A robot's shoe has a separate front, which carries a small light. Positions in mm from the floor under the ankle.

- It continues the shoe's surface, whose sections are superellipses of exponent 2.9. At heights of 9, 20, 30 and 38 they reach 106, 104.5, 99 and 89 ahead, with half widths of 38, 38, 36.5 and 33.5, widest 18 ahead.
- The shoe's opening follows lines from a point 50 ahead and 9 high through a trapezoid 91 ahead: 61.6 wide at the floor, 39.6 at 38.3 high, upper corners 8.3.
- It stands on a foot plate whose top is 9 high. One 2.9 mm tapping screw comes up through it, 94 ahead, and reaches 15.5 high.
- The light is a lens 18 x 6 with round ends, 3 deep. It is centred on the surface 96.5 ahead and 32 high and looks 35° up; its lead leaves behind.
- It meets chair legs first. 200 a year.

The cap is cut from the same surface as the shoe, so the two run on without a step. Its edges follow the opening's lines and stay 0.3 mm inside them. Because those lines meet far inside the foot, the seam crosses the skin almost squarely. Neither piece gets a thin edge that would chip at the first chair leg.

It is sintered in PA12 and painted, with a 2.2 mm wall. One boss, tied forward to the wall, takes the tapping screw: a 2.3 mm hole, 8.5 deep, for the 6.5 mm that the screw reaches in.

The lens sits in a slot that is 0.15 mm larger all round and stands square to its own direction, 35° up. It passes right through the wall, so the light's lead leaves on the inside. At the foot a rebate 1 mm high and 0.8 deep makes an even line above the plate, and a second groove runs 5 mm higher.

CAD program (CadQuery, mm):

```python
"""Toe cap."""

import math
import cadquery as cq

PRINT_PLAY = 0.15
PILOT_HOLE = {2.2: 1.7, 2.9: 2.3}  # thread-forming screws in PA12
SOLE = 3
FOOT_PLATE = 6
SHOE_MID, SHOE_WALL = -18, 2.2
SHOE = [(9, 38, -106, 50, 2.9), (20, 38, -104.5, 50, 2.9), (30, 36.5, -99, 49, 2.9), (38, 33.5, -89, 47, 2.9), (46, 29.5, -77, 44.5, 3),
        (53, 24, -65, 40, 3), (58, 18, -53, 30, 3), (60.5, 12, -43, 14, 3), (61.2, 6, -32, -2, 2.6)]  # height, half width, toe, heel, fullness
TOE_LIGHT = (18, 6, 3)
TOE_LIP = 14
TOE_LIGHT_SPOT, TOE_LIGHT_TILT = (-96.5, 32), 35  # y and z on the skin; it looks so far up
TOE_CAP, TOE_SEAM_Y, TOE_APEX_Y = (61, 39, 38, 8), -91, -50  # its outline at the seam: width at the floor and on top, height, corner; its edges run toward the apex
TOE_SCREW = (0, -94)


def polar(r, angle):
    return r * math.cos(math.radians(angle)), r * math.sin(math.radians(angle))


def section(z, half, lo, hi, full, mid):
    """A superellipse at height z: half wide at y = mid, reaching from y = lo to hi."""
    edges = []
    for reach, way in ((hi - mid, 1), (lo - mid, -1)):
        turns = [k * math.pi / 400 for k in range(401)]
        fine = [cq.Vector(way * half * math.copysign(abs(math.cos(t)) ** (2 / full), math.cos(t)), mid + reach * (math.sin(t) ** (2 / full) if 0 < k < 400 else 0), z) for k, t in enumerate(turns)]
        run = [0]
        for a, b in zip(fine, fine[1:]):
            run.append(run[-1] + (b - a).Length)
        points = [fine[0]]
        for k in range(1, 12):
            s = run[-1] * k / 12
            i = next(i for i, r in enumerate(run) if r > s) - 1
            points.append(fine[i] + (fine[i + 1] - fine[i]) * ((s - run[i]) / (run[i + 1] - run[i])))
        ways = [cq.Vector(0, sign * way * run[-1] / 12, 0) for sign in (1, -1)]
        edges.append(cq.Edge.makeSpline([*points, fine[-1]], tangents=ways, parameters=list(range(13)), scale=False))
    return cq.Wire.assembleEdges(edges)


def even(rows, count):
    """Rows at even steps on curves through the given ones that never overshoot them."""
    steps = [math.hypot(b[0] - a[0], max(abs(v - u) for u, v in zip(a[1:4], b[1:4]))) for a, b in zip(rows, rows[1:])]
    rates = [[(v - u) / h for u, v in zip(a, b)] for a, b, h in zip(rows, rows[1:], steps)]
    slopes = [rates[0], *([2 * p * q / (p + q) if p * q > 0 else 0 for p, q in zip(a, b)] for a, b in zip(rates, rates[1:])), rates[-1]]
    out = []
    for i in range(count):
        s, k = i * sum(steps) / (count - 1), 0
        while k < len(steps) - 1 and s > steps[k]:
            s, k = s - steps[k], k + 1
        t, h = s / steps[k], steps[k]
        out.append([(1 + 2 * t) * (1 - t) ** 2 * a + t * (1 - t) ** 2 * h * p + t * t * (3 - 2 * t) * b + t * t * (t - 1) * h * q for a, b, p, q in zip(rows[k], rows[k + 1], slopes[k], slopes[k + 1])])
    return out


def skin(rows, inset=0, mid=0, count=20):
    """A smooth solid through rows (z, half width, y from, y to, fullness), or the same drawn in by a wall."""
    rows, inner = even(rows, count), []
    for k, row in enumerate(rows):
        a, b = rows[max(k - 1, 0)], rows[min(k + 1, count - 1)]
        slopes = [way * (b[i] - a[i]) / (b[0] - a[0]) for i, way in ((1, 1), (2, -1), (3, 1))]
        mean = sum(slopes) / 3
        shift = inset * mean / math.hypot(1, mean)
        shrink = [inset * math.hypot(1, s) - s * shift for s in slopes]
        inner.append((row[0] + shift, row[1] - shrink[0], row[2] + shrink[1], row[3] - shrink[2], row[4]))
    return cq.Solid.makeLoft([section(*row, mid) for row in inner])


FOOT_TOP = SOLE + FOOT_PLATE


def shoe_skin(inset=0):
    rows = [(SHOE[0][0] - 2 * bool(inset), *SHOE[0][1:]), *SHOE[1:]]
    return cq.Workplane(obj=skin(rows, inset, SHOE_MID, 18))


def toe_window():
    """It narrows inward, so that cap and shoe both meet the seam with their full wall."""
    bottom, top, height, corner = TOE_CAP
    corners = [(bottom / 2, 0), (top / 2, height), (-top / 2, height), (-bottom / 2, 0), (bottom / 2, 0)]
    rims = [
        cq.Sketch()
        .polygon([(x * size, (z - FOOT_TOP) * size) for x, z in corners])
        .vertices(">Y")
        .fillet(corner * size)
        .reset()
        .moved(cq.Location(cq.Vector(0, 0, (TOE_APEX_Y - TOE_SEAM_Y) * size)))
        for size in (0.6, 1.6)
    ]
    return cq.Workplane("XZ", origin=(0, TOE_APEX_Y, FOOT_TOP)).placeSketch(*rims).loft(ruled=True)


def toe_light_slot(grow=0):
    width, height, depth = TOE_LIGHT
    start = -depth - 3 * bool(grow)
    plane = cq.Plane(origin=(0, *TOE_LIGHT_SPOT), xDir=(1, 0, 0), normal=(0, *polar(1, 180 - TOE_LIGHT_TILT)))
    return cq.Workplane(plane).workplane(offset=start).slot2D(width + 2 * grow, height + 2 * grow).extrude(5 - start)


def screw_boss(spot, reach):
    """A boss on the foot plate, tied to the toe wall."""
    x, y = spot
    return (
        cq.Workplane("XY", origin=(x, y - reach / 2, FOOT_TOP))
        .slot2D(reach + 7, 7, 90)
        .extrude(10)
        .intersect(shoe_skin(SHOE_WALL / 2))
    )


cap = shoe_skin().intersect(toe_window())

groove_floor = shoe_skin(0.8)
for z in (FOOT_TOP, TOE_LIP):
    band = cq.Workplane("XY", origin=(-40, -120, z)).box(80, 60, 1, centered=False)
    cap = cap.cut(band.cut(groove_floor))

cap = cap.cut(shoe_skin(SHOE_WALL))

pilot = cq.Workplane("XY", origin=(*TOE_SCREW, FOOT_TOP)).circle(PILOT_HOLE[2.9] / 2).extrude(8.5)
cap = cap.union(screw_boss(TOE_SCREW, 12)).cut(pilot)

cap = cap.cut(toe_light_slot(PRINT_PLAY))

result = cap
```
